In a differential wrist, a belt turns this wheel on the pitch axis and the wheel turns the tool's gear. Origin: where pitch and roll axes cross at 90 degrees; z runs outward along pitch.

- Mating gear: 32 straight teeth, module 2, 20 degrees, 12 mm face. Ratio 40 to 32.
- Belt: round-tooth, 3 mm pitch, 6 mm wide, centred at z = 50.8, from a 12-tooth pulley at five to one; pull 80 N.
- Two bearings, 20 x 27 x 4, between z = 18 and 26.
- A backplate at z = 54.3 with a 9.8 mm centre spigot and a 3.8 mm peg at x = -18, each 2 mm long, and three M3 screws on a 47 mm circle. An M3 x 40 on the axis has its head seat at z = 61.1.
- Peak torque 1.8 N m.
- The frame begins 44 mm from the axis.
- 100 a year.

Bevel and belt wheel carry the same torque side by side, so I make them one piece: 40 bevel teeth and 60 belt teeth. The heel tips reach 41.2 mm, inside the frame's 44. At mid-face the tooth force is 1.8 N m / 35.3 mm = 51 N, about 6 MPa at the root, which suits printed PETG.

It prints belt wheel down. From there a 45 degree flare widens to the bevel; it needs no support and keeps the belt from wandering inward. A hollow 52 mm across surrounds a 22 mm column and saves plastic. Its floor stays 1.8 mm short of the backplate's screw pilots.

The 20 mm journal has crush ribs for the two bearings. Its layers lie across the axis, where a print is weakest, so the long axial screw first finds thread at z = 31 and squeezes the column between there and the backplate. A round seat centres the backplate, and a slot takes its peg.

The part in build123d (millimetres):

```python
"""Large bevel."""

import math
from build123d import *

M3_CLEAR = 3.4
M3_PILOT = 2.5
LEAD = 0.5  # lead-in on seats, journals and spigots
PUSH = 0.2  # play of a spigot, taken off the spigot
LAYER = 0.2  # of the prints
RIBS, RIB_D, RIB_PRESS = 8, 1.2, 0.3  # crush ribs in seats and on journals; their interference is twice a print's 0.15
PEG_ROOM = 0.4
PEG_SLOT = 1  # one seat locates a print; the peg that clocks it lies in a slot so much longer than wide, which points at that seat
DOWEL_D = 4
HUB_BEARING = (20, 27, 4)  # 6704-2RS
MOTOR_H = 24
BELT_PITCH = 3
BELT_LAND = 0.38
PULLEY_TEETH, PULLEY_H = 12, 6.2
GROOVE_R, GROOVE_DEPTH = 1.05, 1.2
FLANGE_H = 4.7
MOTOR_Z = 19
MODULE, PRESSURE_ANGLE, FACE, BACKLASH = 2, 20, 12, 0.3
LARGE_TEETH, SMALL_TEETH, WHEEL_TEETH = 40, 32, 60
TOE_RIM, HEEL_RIM = 4, 5  # under the pitch cone
TOE_Z = {LARGE_TEETH: 24.1, SMALL_TEETH: 30.4}  # the points of the teeth are faced off here
CONE = MODULE * math.hypot(LARGE_TEETH, SMALL_TEETH) / 2
PULLEY_R, WHEEL_R = (teeth * BELT_PITCH / (2 * math.pi) for teeth in (PULLEY_TEETH, WHEEL_TEETH))
BELT_Z = MOTOR_Z + MOTOR_H + FLANGE_H + PULLEY_H / 2
WHEEL_W = 7
DISH_D, DISH_Z = 52, 39  # the hollow round a large bevel's column; its floor lies short of the backplate's screws
BACK_Z = BELT_Z + WHEEL_W / 2
BACKPLATE_CIRCLE = 47
BACKPLATE_PILOT_H = 13.5
SPIGOT_D, SPIGOT_H, BACKPLATE_PEG_X = 10, 2, -18  # the peg brings the screw holes into line
HUB_SHOULDER_D = 22
JOURNAL_PILOT_Z = 31
HUB_Z = 26
DOWN = (Align.CENTER, Align.CENTER, Align.MAX)


def half_section(*points):
    """A face in the XZ plane through (radius, z), to be revolved."""
    with BuildSketch(Plane.XZ) as section:
        Polygon(*points, align=None)
    return section.sketch


def bore_section(d, z0, z1, lead=LEAD):
    """Half section of a bore that is entered at z0, with its lead-in."""
    way = math.copysign(lead, z1 - z0)
    return half_section((0, z0), (d / 2 + lead, z0), (d / 2, z0 + way), (d / 2, z1), (0, z1))


def spigot_section(d, z0, z1, lead=LEAD):
    """Half section of a spigot or journal whose free end is z1, with its lead-in."""
    way = math.copysign(lead, z1 - z0)
    return half_section((0, z0), (d / 2, z0), (d / 2, z1 - way), (d / 2 - lead, z1), (0, z1))


def turned(section):
    with BuildPart() as solid:
        revolve(section, Axis.Z)
    return solid.part


def peg_slot(d, z0, z1, lead=LEAD):
    """The room for a clocking peg that enters at z0, with its lead-in: close across, free along x."""
    way = math.copysign(lead, z1 - z0)
    with BuildPart() as slot:
        for z, width in ((z0, d + 2 * lead), (z0 + way, d), (z1, d)):
            with BuildSketch(Plane.XY.offset(z)):
                SlotCenterToCenter(PEG_SLOT, width)
        loft(ruled=True)
    return slot.part


def crush_rib(z0, z1):
    """From a shoulder at z0 to a lead-in just short of z1."""
    return turned(spigot_section(RIB_D, z0, z1 - math.copysign(LEAD, z1 - z0), 0.4))


def ribbed_journal(d, z0, z1):
    """A journal whose free end is z1: a push fit, widened by crush ribs."""
    with BuildPart() as journal:
        revolve(spigot_section(d - PUSH, z0, z1), Axis.Z)
        with PolarLocations((d + RIB_PRESS - RIB_D) / 2, RIBS):
            add(crush_rib(z0, z1))
    return journal.part


def bridge_steps(bore, hole, slot=0):
    """Relief in the ceiling of a counterbore that opens to the bed (along +z here): a channel one layer deep and
    a square two deep, so that the printer lays straight bridges round the hole and needs no support."""
    with BuildPart() as steps:
        with BuildSketch(Plane.YX):
            SlotOverall(bore + slot, bore, rotation=90) if slot else Circle(bore / 2)
            Rectangle(hole + 0.1, 2 * (bore + slot), mode=Mode.INTERSECT)
        extrude(amount=LAYER)
        Box(hole + 0.1 + slot, hole + 0.1, 2 * LAYER, align=DOWN)
    return steps.part


def toothed_outline(teeth, z):
    """A pulley for the 3M belt, with a groove on each axis."""
    tip = teeth * BELT_PITCH / (2 * math.pi) - BELT_LAND
    with BuildSketch(Plane.XY.offset(z)) as outline:
        Circle(tip)
        with PolarLocations(tip - GROOVE_DEPTH + GROOVE_R, teeth):
            Circle(GROOVE_R, mode=Mode.SUBTRACT)
    return outline.sketch


def cone_angle(teeth):
    return math.asin(MODULE * teeth / 2 / CONE)


def cone_point(teeth, along, up):
    """(radius, z) of the point so far along the pitch cone from its apex, and so far toward the tips."""
    angle = cone_angle(teeth)
    return along * math.sin(angle) + up * math.cos(angle), along * math.cos(angle) - up * math.sin(angle)


def tooth_rim(teeth):
    """The toothed ring in section: under the toe, the faced point at the toe, the tip at the heel, under the heel."""
    toe, heel_tip, z = cone_point(teeth, CONE - FACE, -TOE_RIM), cone_point(teeth, CONE, MODULE), TOE_Z[teeth]
    facing = [(toe[0] + (toe[1] - z) / math.tan(cone_angle(teeth)), z), (z * heel_tip[0] / heel_tip[1], z)]
    return [toe, facing, heel_tip, cone_point(teeth, CONE, -HEEL_RIM)]


def tooth_gap(teeth):
    """One gap on the +x side: the involutes of the back cone's spur gear, drawn in toward the apex."""
    angle, pressure = cone_angle(teeth), math.radians(PRESSURE_ANGLE)
    pitch_r = CONE * math.tan(angle)
    involute = lambda r: math.tan(a := math.acos(min(1, pitch_r * math.cos(pressure) / r))) - a
    flank = []
    for height in (-1.25, -0.8, -0.4, 0, 0.4, 0.8, 1.25):
        r = pitch_r + height * MODULE
        half = (math.pi * MODULE + BACKLASH) / (4 * pitch_r) + involute(r) - involute(pitch_r)
        flank.append((r * math.cos(half) - pitch_r, r * math.sin(half)))
    with BuildPart() as gap:
        for along in (CONE - FACE - 1, CONE + 1):
            r, z = cone_point(teeth, along, 0)
            left = [(u * along / CONE, v * along / CONE) for u, v in flank]
            right = [(u, -v) for u, v in left]
            with BuildSketch(Plane((r, 0, z), x_dir=(math.cos(angle), 0, -math.sin(angle)), z_dir=(r, 0, z))):
                with BuildLine():
                    Spline(*left)
                    Line(left[-1], right[-1])
                    Spline(*right[::-1])
                    Line(right[0], left[0])
                make_face()
        loft(ruled=True)
    return gap.part


toe, facing, heel_tip, heel = tooth_rim(LARGE_TEETH)
root, flare_z = WHEEL_R - BELT_LAND - GROOVE_DEPTH - 0.2, BACK_Z - WHEEL_W + 0.5
column = HUB_SHOULDER_D / 2
with BuildPart() as gear:  # the flare from the belt wheel to the teeth keeps the belt on, and prints without support
    revolve(half_section((0, HUB_Z), (column, HUB_Z), (column, toe[1]), toe, *facing, heel_tip, heel, (heel[0], flare_z - heel[0] + root), (root, flare_z), (0, flare_z)), Axis.Z)
    extrude(toothed_outline(WHEEL_TEETH, flare_z - 2), BACK_Z - flare_z + 2)
    with BuildSketch(Plane.XY.offset(DISH_Z)):
        Circle(DISH_D / 2)
        Circle(column, mode=Mode.SUBTRACT)
    extrude(amount=HUB_Z - DISH_Z, mode=Mode.SUBTRACT)
    with PolarLocations(0, LARGE_TEETH):
        add(tooth_gap(LARGE_TEETH), mode=Mode.SUBTRACT)
    add(ribbed_journal(HUB_BEARING[0], HUB_Z, HUB_Z - 2 * HUB_BEARING[2]))
    revolve(bore_section(SPIGOT_D, BACK_Z, BACK_Z - SPIGOT_H - PEG_ROOM), Axis.Z, mode=Mode.SUBTRACT)
    revolve(spigot_section(M3_CLEAR, BACK_Z, JOURNAL_PILOT_Z, (M3_CLEAR - M3_PILOT) / 2), Axis.Z, mode=Mode.SUBTRACT)
    with Locations((0, 0, BACK_Z)):
        Hole(M3_PILOT / 2)
        with Locations((0, 0, -SPIGOT_H - PEG_ROOM)):
            add(bridge_steps(SPIGOT_D, M3_CLEAR), mode=Mode.SUBTRACT)
        with PolarLocations(BACKPLATE_CIRCLE / 2, 3):
            Hole(M3_PILOT / 2, BACKPLATE_PILOT_H)
    with Locations((BACKPLATE_PEG_X, 0)):
        add(peg_slot(DOWEL_D, BACK_Z, BACK_Z - SPIGOT_H - PEG_ROOM), mode=Mode.SUBTRACT)

result = gear.part
```
